Rear one of two upright plates that take a 20 t press cylinder's upward thrust across to the legs. Datum: ram axis, top of the seat plate; x right, z up, mm.

- Load: 98 kN up at the middle, held by the legs at x = ±310.
- Legs: flats from x = ±270 to ±350, ending at z = 141, welded to the front face.
- Seat plate, 142.4 wide, passes through and pushes up at z = 0; a 25.4 thick support plate of equal width lies under it.
- Partitions butt on the face at x = ±46, z = 0 to 126.
- A pump shelf joins at x = 204 to 269.5, z = -29 to -19.5; a tank shelf at x = -185 to -75, z = 52 to 57.
- Spacer tabs 7.94 x 15 come through at (±312, 102).
- Cover screws, 4.8 thread: (±118, 195), (±341, 37).
- The end covers' outer skin runs through (275, 203), (308, 160.5), (353, 150.5); stay inside it.
- 1,500 a year, damp workshop.

This plate is a beam on two legs, so depth matters most. The covers let it rise to z = 203, and the pump shelf needs it down to z = -29, 232 mm in all. The seat plate takes a notch out of the middle, 143 mm wide for 0.3 mm of room each side, and leaves 203 mm there. The moment is 49 kN x 310 mm = 15.2 kN m. In 9.53 mm plate that gives 232 MPa, which S355 carries and S235 would only just reach before yielding.

It is flat, so it is laser-cut, then powder coated against the damp. The top corners step down about 3 mm inside the covers' skin. Slots of 8.14 x 15.2 mm locate the spacer tabs for welding. The four cover holes are drilled 5.6 mm, so the screws pass freely and bite only in the covers.

CAD program (CadQuery, mm):

```python
"""Rear head plate. Its origin lies on its lower edge, 29 below the brief's datum, midway through its thickness.
Heights in the code are from the floor; the brief's z = 0 is 1589 there."""

import math
import cadquery as cq

THICK = 7.94
HEAVY = 9.53
OPENING = 540
LEG_W = 80
HALF_W = OPENING / 2 + LEG_W
HEAD_Z0, HEAD_Z1, HEAD_T, HEAD_CORNER_R = 1560, 1792, HEAVY, 8
HEAD_EDGE = [(OPENING / 2, HEAD_Z0), (277, 1578), (HALF_W, 1588), (HALF_W, 1737), (306, 1747), (272, HEAD_Z1)]
NOTCH_W, NOTCH_Z = 143, 1589
TAB_X, TAB_Z, TAB_H, TAB_PLAY = 312, 1691, 15, 0.2
COVER_SCREWS = [(118, 1784), (341, 1626)]
COVER_SCREW_HOLE = 5.6


def front_view(x, z):
    """A workplane that reads in the press's x and z, for a piece whose origin lies at x, z."""
    return cq.Workplane("XZ", origin=(-x, 0, -z))


def both_sides(edge):
    """The corners of a symmetric outline from those of its right side, bottom to top."""
    return [*edge, *((-u, v) for u, v in reversed(edge) if u)]


def at_corners(edge, places):
    c = edge.Center()
    return any(math.dist((c.x, c.z + HEAD_Z0), p) < 0.01 for p in places)


rounded = both_sides([HEAD_EDGE[1], HEAD_EDGE[4]])

plate = (
    front_view(0, HEAD_Z0)
    .polyline(both_sides([(NOTCH_W / 2, NOTCH_Z), (NOTCH_W / 2, HEAD_Z0), *HEAD_EDGE]))
    .close()
    .extrude(HEAD_T / 2, both=True)
    .edges("|Y")
    .filter(lambda e: at_corners(e, rounded))
    .fillet(HEAD_CORNER_R)
)

screw_holes = (
    front_view(0, HEAD_Z0)
    .pushPoints(both_sides(COVER_SCREWS))
    .circle(COVER_SCREW_HOLE / 2)
    .extrude(HEAD_T, both=True)
)

tab_slots = (
    front_view(0, HEAD_Z0)
    .pushPoints([(-TAB_X, TAB_Z), (TAB_X, TAB_Z)])
    .rect(THICK + TAB_PLAY, TAB_H + TAB_PLAY)
    .extrude(HEAD_T, both=True)
)

result = plate.cut(screw_holes).cut(tab_slots)
```
